- Gives the cabinet's earth cable a place to bolt to the steel frame of a switch.
- Datum: midpoint between two M5 tie rods, 12 mm apart in a horizontal line, on the outer face of a steel foot. The rods' nuts clamp the tab there.
- The foot's face reaches 12 mm above and below the datum. Further down, the frame lies 3 mm deeper.
- Cable end: a ring lug for M10, with 20 mm washers and 16 mm spanner flats.
- The earth bolt must be tightened without disturbing the rod nuts.
- The tab may reach 40 mm outward from the foot.
- Unheated indoor cabinet; 3,000 a year.

One bent strip does this: a leg under the rod nuts and a ledge for the lug. With one tab per switch a press tool is hard to justify, so it is laser cut from 2 mm mild steel, bent once and zinc-plated.

The leg runs 35 mm down from the rods before it turns outward. That leaves over 20 mm between the earth bolt's head and the rod nuts, enough for a spanner.

The strip is 26 mm wide, so a 20 mm washer lies fully on it, and about 4 mm of steel remains outside each 5.5 mm rod hole. The ledge is 32 mm long, with its 10.5 mm hole 18 mm from the foot. The washer there clears the bend, which has a 2 mm inside radius.

CAD program (build123d, mm):

```python
"""Earth tab."""

from build123d import *

SPACER_H = 24
TIE_SPAN = 12
TIE_HOLE = 5.5
TAB_T, TAB_W, TAB_DROP, TAB_L, EARTH_AT, EARTH_HOLE = 2, 26, 35, 32, 18, 10.5  # stud M10


def outline(corners, holes=()):
    with BuildSketch() as sketch:
        Polygon(*[(x, y) for x, y, _ in corners], align=None)
        for x, y, radius in corners:
            if radius:
                fillet(sketch.vertices().sort_by_distance((x, y, 0))[0], radius)
        for x, y, d in holes:
            with Locations((x, y)):
                Circle(d / 2, mode=Mode.SUBTRACT)
    return sketch.sketch


def bent(long, high, thickness, radius):
    """Section of a strip bent square, its outer corner at the origin."""
    return outline([(0, 0, radius + thickness), (long, 0, 0), (long, thickness, 0),
                    (thickness, thickness, radius), (thickness, high, 0), (0, high, 0)])


with BuildPart() as tab:
    extrude(Pos(Y=-TAB_DROP) * (Plane.YZ * bent(TAB_DROP + SPACER_H / 2, TAB_L, TAB_T, TAB_T)), TAB_W / 2, both=True)
    fillet(tab.edges().filter_by(Axis.Z).group_by(Axis.Y)[-1], 4 * TAB_T)
    fillet(tab.edges().filter_by(Axis.Y).group_by(Axis.Z)[-1], TAB_T)
    with GridLocations(TIE_SPAN, 0, 2, 1):
        Hole(TIE_HOLE / 2)
    with Locations(Location((0, -TAB_DROP, EARTH_AT), (90, 0, 0))):
        Hole(EARTH_HOLE / 2)

result = tab.part
```
